Inside a toy quadcopter, the flight board sits above a battery bay that opens at the tail. One piece should carry the board, roof the bay and keep the bay's door in place. Origin: the tops of four posts on a 33 mm square; z up, y aft.

- Board: underside at z = 3.15, 1.6 mm holes over the posts, 1.4 x 8 mm screws through into them.
- The battery's socket hangs from the board to z = -4.65, 10 mm wide, at y = -21.2 to -15.
- Pack: 25 mm wide, top at -1.05. It lies in a tray 27.3 mm wide that slides out at the tail. The tray's top is at -0.25, but no higher than -1.85 outside x = ±12.3.
- Door: inner face at y = 59.6, top at -0.25. Its 1.6 mm hinge pins lie at y = 60.2, z = -13.35, from x = ±13.9 to ±15.3, in pockets open upward.
- Door's latch: a barb 2 x 2.2 mm at x = 7.5 to 9.5, up to z = 0.75.
- The bay's floor is at -12.95; the shell presses down at z = 1.15 near the tail.
- 120,000 a year.

All three jobs meet along one flat roof, so I make it an ABS moulding 1.15 mm thick, which fills the height up to the shell's ribs.

Two rails, each 4 mm wide, run from the board to the tail with crossbars between them. The windows save weight. The front one is open, so the battery's socket can hang through. Four short posts lift the board 2 mm off the roof, and the board's own screws clamp the mount to the shell.

At the tail the roof widens to 30.8 mm. Two legs go down from it to the bay's floor and serve as the door's jambs. Notches at their feet reach over the hinge pins with 0.1 mm of play, so the pins can't lift out of their pockets. Small blocks under the roof stop the door as it shuts, and a 3 x 2.5 mm window takes the barb.

The part in build123d (millimetres):

```python
"""Board mount. Carries the flight board, roofs the battery bay and traps the door's pins; its legs are the door's jambs.

Heights here count from the ground under the craft: the posts' tops, the brief's z = 0, are at ROOF_Z = 54.85.
"""

import math
from build123d import *

WALL = 0.9
SAUCER_R = 65.5
SEAM_Z = 56
BELLY_Z = 41
CLEAR_D = 1.6
BOSS_D = 3.2
LIP_PLAY = 0.15
LIP_R = SAUCER_R - WALL - LIP_PLAY
FLOOR_Z = BELLY_Z + WALL
BATTERY = (25, 46, 10.4)
BATTERY_PLAY = 0.15
TRAY_WALL = 1
TRAY_PLAY = 0.25
TRAY_SHOULDER_Z = 53
TRAY_HALF = BATTERY[0] / 2 + BATTERY_PLAY + TRAY_WALL
BAY_HALF = TRAY_HALF + TRAY_PLAY
ROOF_Z = 54.85
ROOF_RAIL, ROOF_WINDOWS = (9.5, 13.5), [(-20, -12), (-9, 14.5), (18.5, 36), (39, 55.5)]  # from x to x; from y to y
HINGE_Y = 60.2
HINGE_Z = 41.5
HINGE_D = 1.6
HINGE_PLAY = 0.1
DOOR_T = 1.2
JAMB_Y = HINGE_Y - 2.8
LATCH_END_X = 9.5
BARB = (2, 2.2, 1)
BOARD_Z = 58
BOARD_HOLE = 16.5


def slope(degrees):
    return math.tan(math.radians(degrees))


def post(x, y, z0, z1, d, draft=0.6):
    """A round of diameter d at z1 that widens toward z0 by its draft."""
    foot = Plane((x, y, z0), x_dir=(1, 0, 0), z_dir=(0, 0, z1 - z0))
    return Solid.make_cone(d / 2 + abs(z1 - z0) * slope(draft), d / 2, abs(z1 - z0), foot) if draft else Solid.make_cylinder(d / 2, abs(z1 - z0), foot)


def rib(x0, x1, y0, y1, z0, z1, draft=0.6):
    """A block of that plan at z1 that widens toward z0 by its draft."""
    x0, x1, y0, y1 = *sorted((x0, x1)), *sorted((y0, y1))
    plan = lambda z, e: Wire.make_polygon([(x0 - e, y0 - e, z), (x1 + e, y0 - e, z), (x1 + e, y1 + e, z), (x0 - e, y1 + e, z)])
    if not draft:
        return Solid.make_box(x1 - x0, y1 - y0, abs(z1 - z0), Plane((x0, y0, min(z0, z1))))
    return Solid.make_loft([plan(z0, abs(z1 - z0) * slope(draft)), plan(z1, 0)], ruled=True)


def box(x0, x1, y0, y1, z0, z1):
    return rib(x0, x1, y0, y1, z0, z1, 0)


inner, outer = ROOF_RAIL
with BuildPart() as mount:
    with BuildSketch(Plane.XY.offset(ROOF_Z)):
        with Locations((0, -BOARD_HOLE - 2)):
            Rectangle(2 * outer, 2 * SAUCER_R, align=(Align.CENTER, Align.MIN))
        with Locations((0, JAMB_Y - 1.5)):
            RectangleRounded(2 * BAY_HALF + 3, 12, 1, align=(Align.CENTER, Align.MIN))
        with Locations((0, BOARD_HOLE), (0, -BOARD_HOLE)):
            SlotCenterToCenter(2 * BOARD_HOLE, 4)
        Circle(LIP_R - 0.1, mode=Mode.INTERSECT)
        for front, back in ROOF_WINDOWS:
            with Locations((0, (front + back) / 2)):
                RectangleRounded(2 * inner, back - front, 1.5, mode=Mode.SUBTRACT)
        with Locations((LATCH_END_X - BARB[0] / 2, HINGE_Y + (BARB[1] - DOOR_T) / 2)):
            Rectangle(BARB[0] + 1, BARB[1] + 0.3, mode=Mode.SUBTRACT)  # takes the door's barb
    extrude(amount=SEAM_Z - ROOF_Z)
    for s in (-1, 1):
        add(rib(s * (BAY_HALF + 0.1), s * (BAY_HALF + 1.2), JAMB_Y, HINGE_Y + 0.6, ROOF_Z, FLOOR_Z))
        add(box(s * (BAY_HALF - 1), s * (BAY_HALF + 2), HINGE_Y - HINGE_D / 2 - HINGE_PLAY, HINGE_Y + 2, FLOOR_Z, HINGE_Z + HINGE_D / 2 + HINGE_PLAY), mode=Mode.SUBTRACT)
        add(box(s * (BAY_HALF - 0.9), s * (BAY_HALF + 0.5), JAMB_Y, HINGE_Y - DOOR_T / 2 - 0.05, ROOF_Z, TRAY_SHOULDER_Z + 0.5))  # stops the door
    corners = [(sx * BOARD_HOLE, sy * BOARD_HOLE) for sx in (-1, 1) for sy in (-1, 1)]
    add([post(x, y, SEAM_Z, BOARD_Z, BOSS_D + 0.3) for x, y in corners])
    add([post(x, y, ROOF_Z, BOARD_Z, CLEAR_D, 0) for x, y in corners], mode=Mode.SUBTRACT)

result = mount.part
```
